- Controller board of a maze robot. It links a plug-in controller, a two-motor bridge chip and a 5 V regulator to battery, motors and sensors.
- Stands on four 10 mm posts with M3 screws, at the corners of a 65 × 45 rectangle. Datum: the middle of that rectangle.
- Must stay inside a 65 mm radius about a point 27 behind the datum. A cable slot starts 35 behind it.
- Controller: two rows of 12 pins, 15.24 apart, in sockets 2.54 wide; its USB socket faces forward.
- Bridge: 16 pins, rows 7.62 apart. Regulator module: 11 × 23.
- Also a buzzer, push button, main switch, indicator, an eight-pin sensor header and three two-pole screw terminals, whose wires leave to the rear.
- Up to 8.4 V and 2.3 A from the battery; 1 A a motor.
- Extra parts will be soldered in by hand later.
- One a year.

Hand soldering and later additions both ask for the 2.54 mm grid, so I lay nearly everything out on 24 × 18 points of a 70 × 50 mm board. Its front corners come to 62.3 mm from the robot's centre, inside the limit. It is etched and drilled FR4, 1.6 mm thick, with 3.2 mm holes for the screws.

The controller's sockets leave 12.7 mm between them. The 11 mm regulator goes there, under the controller, with 0.85 mm on each side. The bridge stands beside them. The three terminals line the rear edge, where their wires leave.

Four wire links under the board carry the motor current from the bridge to the terminals, so those wide tracks needn't cross the signals; the posts give them room.

Holes follow the leads: 0.8 mm for resistors, 1.0 for pins, 1.3 for terminals and 1.6 for the switch. Free grid points are drilled 1.0 mm for later parts, except near the screws and under chip parts and supply tracks.

CAD program (CadQuery, mm):

```python
"""Main board."""

import math
import cadquery as cq

PITCH = 2.54
BOARD_T = 1.6
BOARD_HOLE = 3.2
GRID_HOLE = 1.0
LEAD_HOLE = 0.8
TERMINAL_HOLE = 1.3
SWITCH_HOLE = 1.6
MAIN_SIZE = (70, 50)
MAIN_GRID = (24, 18)
MAIN_SCREWS = (65, 45)
SWITCH_PITCH = 4.7
MAIN_HOLES = [(s * MAIN_SCREWS[0] / 2, t * MAIN_SCREWS[1] / 2) for s in (-1, 1) for t in (-1, 1)]


def on_grid(grid, column, row):
    return (column - (grid[0] - 1) / 2) * PITCH, (row - (grid[1] - 1) / 2) * PITCH


def main_pads(*cells):
    return [on_grid(MAIN_GRID, *cell) for cell in cells]


def in_row(count, pitch):
    return [(k - (count - 1) / 2) * pitch for k in range(count)]


MAIN_PARTS = {
    "A1": (GRID_HOLE, main_pads(*[(12, j) for j in range(2, 14)], *[(6, j) for j in range(13, 1, -1)])),  # controller
    "U1": (GRID_HOLE, main_pads(*[(19, j) for j in range(3, 11)], *[(16, j) for j in range(10, 2, -1)])),  # bridge
    "U2": (GRID_HOLE, main_pads((8.5, 3), (9.5, 3), (9.5, 11), (8.5, 11))),  # regulator, midway between the socket strips
    "J1": (TERMINAL_HOLE, main_pads((4, 17), (2, 17))),  # battery
    "J2": (TERMINAL_HOLE, main_pads((8, 17), (6, 17))),  # left motor
    "J3": (TERMINAL_HOLE, main_pads((12, 17), (10, 17))),  # right motor
    "J4": (GRID_HOLE, main_pads(*[(i, 13) for i in range(16, 24)])),  # ribbon
    "J5": (GRID_HOLE, main_pads((20, 8), (20, 5), (15, 8), (15, 5))),  # wire links, at the bridge
    "J6": (GRID_HOLE, main_pads((6, 15), (8, 15), (10, 15), (12, 15))),  # wire links, at the terminals
    "BZ1": (GRID_HOLE, main_pads((3, 6), (0, 6))),
    "SW1": (GRID_HOLE, main_pads((1, 3), (4, 3), (1, 1), (4, 1))),
    "SW2": (SWITCH_HOLE, [(on_grid(MAIN_GRID, 19, 16)[0] + x, on_grid(MAIN_GRID, 19, 16)[1]) for x in in_row(3, SWITCH_PITCH)]),  # main switch
    "D1": (GRID_HOLE, main_pads((23, 2), (23, 3))),
    "R1": (LEAD_HOLE, main_pads((23, 9), (23, 6))),
    "R2": (LEAD_HOLE, main_pads((0, 10), (3, 10))),  # battery voltage divider
    "R3": (LEAD_HOLE, main_pads((3, 12), (0, 12))),
    "F1": (LEAD_HOLE, main_pads((1, 14), (5, 14))),
    "C1": (LEAD_HOLE, main_pads((14, 15.1), (14, 15.9))),
}
MAIN_BLANK = main_pads(*[(i, j) for i in (17, 18) for j in (3, 4, 9, 10)], *[(i, j) for i in (8, 9, 10) for j in (4, 5)], *[(i, 16) for i in range(2, 14)],
                       (2, 15), (3, 15), (5, 15), (5, 17), (13, 15), (17, 17))  # undrilled under chip parts and supply tracks


def spare_holes(grid, parts, screws, blank):
    """The holes of the grid that no lead or screw takes."""
    taken = [p for _, pads in parts.values() for p in pads] + list(blank)
    cells = [on_grid(grid, i, j) for i in range(grid[0]) for j in range(grid[1])]
    return [c for c in cells if all(math.dist(c, p) > 0.9 * PITCH for p in taken) and all(math.dist(c, p) > 1.5 * PITCH for p in screws)]


MAIN_SPARE = spare_holes(MAIN_GRID, MAIN_PARTS, MAIN_HOLES, MAIN_BLANK)

holes = [(BOARD_HOLE, p) for p in MAIN_HOLES] + [(GRID_HOLE, p) for p in MAIN_SPARE] + [(drill, p) for drill, pads in MAIN_PARTS.values() for p in pads]
board = cq.Workplane("XY").box(*MAIN_SIZE, BOARD_T, centered=(True, True, False)).edges("|Z").fillet(1)
for drill in (BOARD_HOLE, GRID_HOLE, LEAD_HOLE, TERMINAL_HOLE, SWITCH_HOLE):
    board = board.faces(">Z").workplane(origin=(0, 0, BOARD_T)).pushPoints([p for d, p in holes if d == drill]).hole(drill)

result = board
```
